Design the closing member of a quarter-turn vacuum valve, with its stems. Heights are from the pipe axis, along the stem.
- Rubber seat: bore 22.4 mm, to be pressed 0.8 mm a side; flat pads at ±9.2 mm, to be pressed by the same amount; stem holes 10.1 mm, stretched to about 10.9 mm.
- Bushes: 11.1 mm bore, from 15 to 33.5 mm on both sides. A thrust pad stands at 23.1 mm below.
- Handle hub above: 9.5 mm square socket, from 37.3 to 50.3 mm. An M5 cone-point screw at 43.5 mm holds it, on the side away from the knob; when shut, the knob points across the pipe.
- The seat must be stretched over the lower end.
- Loads: 10 bar on the shut face, 13 N m from the handle.
- Open, it should block as little flow as possible. No threads or joints in the gas.
- 1,500 a year, -30 to 150 °C.

With no joints allowed in the gas, plate and stems are one piece of 304. Stems and a 24 mm ball are turned in one chucking, and the ball is milled to a 4 mm plate. Its rim stays spherical about the centre, so it meets the seat evenly as it turns.

At 10 bar the plate carries 452 N and bends to about 49 MPa at mid-section. Shoulders at 10 mm press the pads; the bosses behind them taper toward the middle to free the flow.

The 10.92 mm stems run with 0.18 mm play. The lower one stops at 23 mm, short enough for the seat to stretch over. The upper one ends at 49.5 mm with four flats, 9.45 mm across. At 13 N m their shear is about 78 MPa where they enter the hub. The flats run out at 4 mm radius and the ends are chamfered, to lead the stems through the rubber. One dimple takes the screw, so the handle can be locked on only one way.

CAD program (FreeCAD, mm):

```python
"""Disc. Stems along z, faces toward y; the rim is a band of a sphere."""

import math
import FreeCAD as App
import Part
from FreeCAD import Vector

SEATING = 34.5  # from the pipe's axis to the level that SCREW_Z is measured from
DISC_D, DISC_T, RIM_ROUND, SHOULDER = 24, 4, 1, 10
CONE_BASE, CONE_TIP = 9, 2  # the stem bosses taper toward the middle
SHOULDER_R = math.sqrt((DISC_D / 2) ** 2 - SHOULDER**2)
STEM_D, STEM_PLAY, STEM_TOP, STEM_BOTTOM = 11, 0.08, 49.5, 23  # the lower stem is a stub that the seat is stretched over
SQUARE, SQUARE_PLAY, SQUARE_L = 9.5, 0.05, 13
FLAT = (SQUARE - SQUARE_PLAY) / 2
STEM_LEAD, RUN_OUT = 0.8, 4  # chamfer, and radius at the foot of the flats: they lead the stems through the seat
DIMPLE_D, DIMPLE_PILOT, DIMPLE = 3.5, 2, 1.5  # for the set screw's point, which holds the hub at its height
SCREW_Z = 9

ORIGIN, Y, Z = Vector(0, 0, 0), Vector(0, 1, 0), Vector(0, 0, 1)

# Half section of the disc, with each rim round tangent to the face and to the sphere
round_y = DISC_T / 2 - RIM_ROUND
centre = Vector(0, round_y, math.sqrt((DISC_D / 2 - RIM_ROUND) ** 2 - round_y**2))
outward = Vector(centre).normalize()
upper = [centre + Vector(d).normalize() * RIM_ROUND for d in (Y, Y + outward, outward)]
lower = [Vector(0, -p.y, p.z) for p in upper]
section = [
    Part.LineSegment(Vector(0, -DISC_T / 2, 0), lower[0]),
    Part.Arc(*lower),
    Part.Arc(lower[2], Vector(0, 0, DISC_D / 2), upper[2]),
    Part.Arc(upper[2], upper[1], upper[0]),
    Part.LineSegment(upper[0], Vector(0, DISC_T / 2, 0)),
    Part.LineSegment(Vector(0, DISC_T / 2, 0), Vector(0, -DISC_T / 2, 0)),
]
disc = Part.Face(Part.Wire([curve.toShape() for curve in section])).revolve(ORIGIN, Y, 360)
disc = disc.common(Part.makeBox(2 * DISC_D, 2 * DISC_D, 2 * SHOULDER, Vector(-DISC_D, -DISC_D, -SHOULDER)))

stem = (STEM_D - STEM_PLAY) / 2
for way, end in ((1, STEM_TOP), (-1, STEM_BOTTOM)):
    points = [(0, CONE_TIP), (SHOULDER_R, CONE_BASE), (SHOULDER_R, SHOULDER), (stem, SHOULDER),
              (stem, end - STEM_LEAD), (stem - STEM_LEAD, end), (0, end), (0, CONE_TIP)]
    profile = Part.makePolygon([Vector(x, 0, way * z) for x, z in points])
    disc = disc.fuse(Part.Face(profile).revolve(ORIGIN, Z, 360)).removeSplitter()

# Flats of the square
foot = Vector(FLAT, 0, STEM_TOP - SQUARE_L - RUN_OUT)
cutter = Part.makeBox(STEM_D, 2 * STEM_D, 2 * (SQUARE_L + RUN_OUT), foot - Y * STEM_D)
cutter = cutter.makeFillet(RUN_OUT, [e for e in cutter.Edges if e.CenterOfMass.distanceToPoint(foot) < 1e-4])
for angle in (0, 90, 180, 270):
    disc = disc.cut(cutter.rotated(ORIGIN, Z, angle))

# Dimple: a pilot hole and a 90 degree cone
dimple = Vector(-FLAT, 0, SEATING + SCREW_Z)
inward = Vector(1, 0, 0)
pilot = Part.makeCylinder(DIMPLE_PILOT / 2, DIMPLE, dimple, inward)
sink = Part.makeCone(DIMPLE_D / 2, 0, DIMPLE_D / 2, dimple, inward)
disc = disc.cut(pilot.fuse(sink)).removeSplitter()

result = disc
Part.show(result)
```
